- Lets a second length of mast be added on top of an upright, end to end, on site.
- Both lengths are the same aluminium profile. The slot has an 8.2 mm mouth, lips 2.2 mm thick, 16.5 mm of room behind them, narrowing from 5.2 mm deep, and a floor 9 mm deep.
- Until the extension is fitted, the part waits wholly inside the lower length's slot and must not rattle or fall.
- Nothing may stand out of the slot.
- Load once joined: 270 N of pull along the slot, from the weight of a carriage ahead of the mast.
- Access is through the slot's mouth only.
- 600 a year, two for each machine.

A flat bar behind the lips, jammed by set screws, needs no holes in the profile and slides to wherever it is wanted. Bright steel bar of 12 x 5 mm fits: at its back the slot is still 12.5 mm wide.

Each strip is 112 mm long, so 56 mm reaches into each length of mast. It has four M5 threads, two for each half, at 10, 46, 66 and 102 mm. M5 x 6 set screws press on the slot's floor and push the strip against the lips. Their ends stay 3 mm below the face.

Each screw must hold 135 N. With friction of 0.15 at both floor and lips, that takes 450 N of clamping, which is little for M5. At a hole, 35 mm² of steel remains, so the pull gives only 8 MPa.

Steel lets M5 hold in 5 mm. The strips are sawn, tapped in a jig and zinc plated.

The model, in CadQuery:

```python
"""Joining strip."""

import cadquery as cq

SLOT_LIP = 2.2
STRIP_W = 12
STRIP_T = 5
JOINER_L = 112
JOINER_HOLES = (10, 46, 66, 102)


def make_joining_strip():
    return (
        cq.Workplane("XY", origin=(0, 0, -SLOT_LIP - STRIP_T))
        .box(JOINER_L, STRIP_W, STRIP_T, centered=(False, True, False))
        .pushPoints([(x, 0) for x in JOINER_HOLES])
        .circle(5 / 2)
        .cutThruAll()
    )


result = make_joining_strip()
```
